- Top arm of a wall bracket that carries the track of a tunnel inspection robot.
- Distances are horizontal, from the track's centreline; the wall is on the plus side.
- A wall plate's face stands at 442 mm; the beam is welded to it.
- A 40 mm square hanger tube is welded under the beam at 0.
- A 40 mm square brace rises from the wall at 60 degrees and meets the beam's underside at 210 mm.
- A stay chain from the hanger hooks to an M8 eye bolt at -168 mm. The bolt must slide 12 mm either way to draw the chain taut.
- Load at the hanger: 700 N down. Rarely, 400 N along the track, with 30 N m of twist.
- Damp tunnel air; welded and then coated.
- 240 a year.

The beam has to bridge from the wall to past the track and give two tubes a flat face to weld to. I saw it from S235 channel, 75 x 40 x 5 mm and 638 mm long, with its back up. The 65 mm between the flanges takes both 40 mm tubes, so their ends are welded to the web.

Bending is worst at the brace: 700 N x 210 mm = 147 N m. On a section modulus of 3,900 mm³ that is 38 MPa. The channel's 75 mm width lies along the track, so the rare push gives only 400 x 442 / 16,100 = 11 MPa. An open channel is weak in twist, but 30 N m makes about 25 MPa in 5 mm walls.

A slot 33 x 9 mm in the web lets the eye bolt slide 24 mm in all. The beam runs 28 mm past the slot's middle, which leaves 11 mm of web beyond its end.

The part in CadQuery (millimetres):

```python
"""Bracket beam. A channel along x; z = 0 is its back."""

import math
import cadquery as cq

CLEAR = {3: 3.4, 4: 4.5, 5: 5.5, 6: 6.6, 8: 9, 10: 11, 12: 14}

WALL_Y = 450
WALL_T = 8
BEAM_TOP, BEAM_W, BEAM_H, BEAM_T, BEAM_END = 600, 75, 40, 5, -196
TUBE = 40
EYE_RISE = 18
EYE_BORE = 20
LOW_EYE_Z = 484
CHAIN_PITCH = 28
CHAIN_LINKS = 5
TAKE_UP = 24  # the upper eye slides so far along the beam: the chain is hooked in slack, drawn taut and clamped

WALL_FACE, BEAM_WEB = WALL_Y - WALL_T, BEAM_TOP - BEAM_T
CHAIN_SPAN = CHAIN_LINKS * CHAIN_PITCH + EYE_BORE
LOW_EYE = (-TUBE / 2 - EYE_RISE, LOW_EYE_Z)
HIGH_EYE = (LOW_EYE[0] - math.sqrt(CHAIN_SPAN**2 - (BEAM_WEB - EYE_RISE - LOW_EYE_Z) ** 2), BEAM_WEB - EYE_RISE)

length = WALL_FACE - BEAM_END
channel = cq.Workplane("XY", origin=(BEAM_END, 0, 0)).box(length, BEAM_W, BEAM_H, centered=(False, True, False))
inside = cq.Workplane("XY", origin=(BEAM_END, 0, BEAM_T)).box(
    length, BEAM_W - 2 * BEAM_T, BEAM_H - BEAM_T, centered=(False, True, False)
)
slot = cq.Workplane("XY", origin=(HIGH_EYE[0], 0, 0)).slot2D(CLEAR[8] + TAKE_UP, CLEAR[8]).extrude(BEAM_T)

beam = channel.cut(inside).cut(slot)

result = beam
```
